Needed: the hidden anchor for a robot's safety rope, two a year. It lies inside a tubular cross bar and receives two lifting eye bolts.
- Bar: 36 mm bore. The anchor goes in from an open end, 210 mm from its place.
- Eye bolts: M8, shank 30 mm, both square to the bar and 90° apart, in one plane.
- Each bolt tightens on a steel sleeve, 16 mm outside and 20 mm long. The sleeve's outer end must lie 36 mm from the bar's axis.
- The rope may catch 83 kg with three times its weight, 2.4 kN, and all of that may come on one bolt.
- The bolts must tighten fully without bottoming, and the sleeves must stand square.

The sleeves decide the shape: 36 − 20 = 16 mm, so each needs a flat 16 mm from the axis. I turn a plug 35.7 mm across and 20 mm long, which slides through the bore with 0.3 mm of play, and mill two flats on it at right angles. The edges are chamfered by 1 mm so that it does not catch on the way in.

A bolt's tip ends 6 mm from the axis, which leaves 10 mm of engaged thread. Even if only half the thread's cylinder counts, 2.4 kN gives 2,400 / (π × 8 × 10 × 0.5) = 19 MPa, so 7075-T6 is ample and steel would be dead weight.

The threads run on to 4.1 mm from the axis, so neither bolt bottoms before its sleeve is tight. The full threads stay apart; just the tap drills meet in the middle, where no bolt reaches.

The part in OpenSCAD (millimetres):

```openscad
// Barrel nut. Lies in the middle of the bar and takes both eye bolts.

$fn = 96;

BAR_BORE = 36;
EYE_SEAT = 36;
EYE_SHANK = 30;
EYE_SLEEVE = [8.4, 16, 20];  // each eye bolt is tightened on steel, down to a flat of the barrel nut
M8_PITCH = 1.25;
eps = 0.01;

d = BAR_BORE - 0.3;
length = 20;
chamfer = 1;

// A cylinder about z, centred, with both ends chamfered.
module barrel(d, h, c) {
    rotate_extrude()
        polygon([
            [0, -h / 2], [d / 2 - c, -h / 2], [d / 2, -h / 2 + c],
            [d / 2, h / 2 - c], [d / 2 - c, h / 2], [0, h / 2]
        ]);
}

// A blind thread along x, from mouth down to end, with the tap drill two pitches deeper.
module tapped(m, pitch, drill, mouth, end) {
    rotate([0, 90, 0]) {
        translate([0, 0, end])
            cylinder(d = m, h = mouth - end);
        translate([0, 0, end - 2 * pitch])
            cylinder(d = drill, h = 2 * pitch + eps);
    }
}

difference() {
    barrel(d, length, chamfer);
    for (angle = [0, 90])
        rotate([0, 0, angle]) {
            translate([EYE_SEAT - EYE_SLEEVE[2], -12, -12])
                cube([d - (EYE_SEAT - EYE_SLEEVE[2]), 24, 24]);
            tapped(8, M8_PITCH, 6.8, d / 2, EYE_SEAT - EYE_SHANK - 1.9);
        }
}
```
